Design the click for a small clockwork: it must slip one way over a wheel while the owner winds, and push the wheel the other way while it runs.

It sits on a shaft with a 3.5 square, its corners rounded to 4.4 across, and is held there by staking. Seen from above your seat, the owner winds this shaft counterclockwise. The wheel turns on the same axis, its face 0.7 below your seat, and is 0.76 thick. It has six windows, 2.4 wide, centred on a radius of 5 and long enough for whatever drops in.

A pinion stands beside it and comes within 9.0 of the axis, at your height. Above the seat, another wheel leaves 1.7.

The drive torque is up to 74 N mm. Expect about 30 clicks a winding and 1,000 windings. There is a trace of oil. We need 16,000 a year.

I make plate and clicks in one: 0.2 mm spring steel, stamped in a progressive die. Two tongues lie opposite each other, so both drop into windows together and the shaft gets no side load. Each pushes with 74/(2 × 5) = 7.4 N, about 1 mm off the plate's plane, which bends it to roughly 620 MPa.

The tongues are 5.3 long and slope down 12 degrees, which sinks their tips 0.43 into the wheel, past their own thickness. At each click they lift by that much. With a stiff root the bending stress would be about 950 MPa. So the slot beside each tongue runs 1.4 past its root, which lengthens the flexing part to 6.7 and brings it to about 590. The slot ends are round, to leave no notch.

A bar 1.6 wide joins each tongue to the hub. Its outer corner would reach a radius of 9.15 and strike the pinion, so R2.4 takes it back to 8.2.

The part in FreeCAD (millimetres):

```python
"""Ratchet spring."""

import FreeCAD as App
import Part
from FreeCAD import Vector
from math import asin, cos, degrees, radians, sin

SLIP = 0.03  # the square hole is this much wider than the shaft's square
RATCHET_SQUARE = 3.5
RATCHET_T = 0.2
RATCHET_BEND = 1.2
RATCHET_HUB_D = 6.6
CLICK_R = 5
CLICK_W = 1.8
CLICK_ROOT = -4
CLICK_L = 5.3
CLICK_ANGLE = 12
CLICK_BAR_W = 1.6
CLICK_RELIEF, CLICK_CORNER_R, RATCHET_CORNER_R = 1.4, 2.4, 0.4  # the slot beside each tongue runs past its root to a round end, so that it flexes without a notch
Y = Vector(0, 1, 0)
Z = Vector(0, 0, 1)


def polar(r, angle, centre=(0, 0)):
    return Vector(centre[0] + r * cos(radians(angle)), centre[1] + r * sin(radians(angle)), 0)


def arc(r, start, end, centre=(0, 0)):
    return Part.Arc(*[polar(r, angle, centre) for angle in (start, (start + end) / 2, end)]).toShape()


def flange(seat, width, length, t, r, angle, corner):
    """A strip that runs straight out of the seat, bends through angle and goes on for length."""
    root, out, over = seat
    ahead = polar(1, 90 - angle)
    inner, outer = [[polar(radius, 180 - a, (r, 0)) for a in (0, angle)] for radius in (r, r + t)]
    profile = Part.Wire([
        arc(r, 180, 180 - angle, (r, 0)),
        Part.makeLine(inner[1], inner[1] + ahead * length),
        Part.makeLine(inner[1] + ahead * length, outer[1] + ahead * length),
        Part.makeLine(outer[1] + ahead * length, outer[1]),
        arc(r + t, 180 - angle, 180, (r, 0)),
        Part.makeLine(outer[0], inner[0]),
    ])
    profile.translate(Z * (-width / 2))
    strip = Part.Face(profile).extrude(Z * width)
    tips = [e for e in strip.Edges if abs(e.Length - t) < 1e-4 and abs((e.CenterOfMass - inner[1]).dot(ahead) - length) < 1e-4]
    strip = strip.makeFillet(corner, tips)
    place = App.Placement(root, App.Rotation(over, out, over.cross(out), "XYZ"))
    return strip.transformed(place.toMatrix())


hub, inner, outer = RATCHET_HUB_D / 2, CLICK_R - CLICK_W / 2, CLICK_R + CLICK_W / 2
back = CLICK_ROOT - CLICK_RELIEF - CLICK_BAR_W

# Half of the outline, from the hub round one bar and back to the hub
lean = degrees(asin(RATCHET_CORNER_R / (hub + RATCHET_CORNER_R)))
notch = polar(hub + RATCHET_CORNER_R, lean - 90)
heel = (-RATCHET_CORNER_R, back + RATCHET_CORNER_R)
bend = (-outer + CLICK_CORNER_R, back + CLICK_CORNER_R)
slot_r = (inner - hub) / 2
slot_end = (-(hub + inner) / 2, CLICK_ROOT - CLICK_RELIEF + slot_r)
half = [
    arc(hub, 0, lean - 90),
    arc(RATCHET_CORNER_R, lean + 90, 180, notch),
    Part.makeLine(polar(RATCHET_CORNER_R, 180, notch), polar(RATCHET_CORNER_R, 0, heel)),
    arc(RATCHET_CORNER_R, 0, -90, heel),
    Part.makeLine(polar(RATCHET_CORNER_R, -90, heel), polar(CLICK_CORNER_R, -90, bend)),
    arc(CLICK_CORNER_R, -90, -180, bend),
    Part.makeLine(polar(CLICK_CORNER_R, -180, bend), Vector(-outer, CLICK_ROOT, 0)),
    Part.makeLine(Vector(-outer, CLICK_ROOT, 0), Vector(-inner, CLICK_ROOT, 0)),
    Part.makeLine(Vector(-inner, CLICK_ROOT, 0), polar(slot_r, 180, slot_end)),
    arc(slot_r, 180, 360, slot_end),
    Part.makeLine(polar(slot_r, 360, slot_end), Vector(-hub, 0, 0)),
]
plan = Part.Wire(half + [e.rotated(Vector(0, 0, 0), Z, 180) for e in half])
ratchet = Part.Face(plan).extrude(Z * RATCHET_T)

side = RATCHET_SQUARE + SLIP
square = Part.makeBox(side, side, RATCHET_T, Vector(-side / 2, -side / 2, 0))
square = square.makeFillet(0.5, [e for e in square.Edges if abs(e.Length - RATCHET_T) < 1e-4])
ratchet = ratchet.cut(square)

tongues = [flange((Vector(-s * CLICK_R, s * CLICK_ROOT, 0), Y * s, Z * -1), CLICK_W, CLICK_L, RATCHET_T, RATCHET_BEND, CLICK_ANGLE, 0.2) for s in (-1, 1)]
result = ratchet.multiFuse(tongues).removeSplitter()
Part.show(result)
```
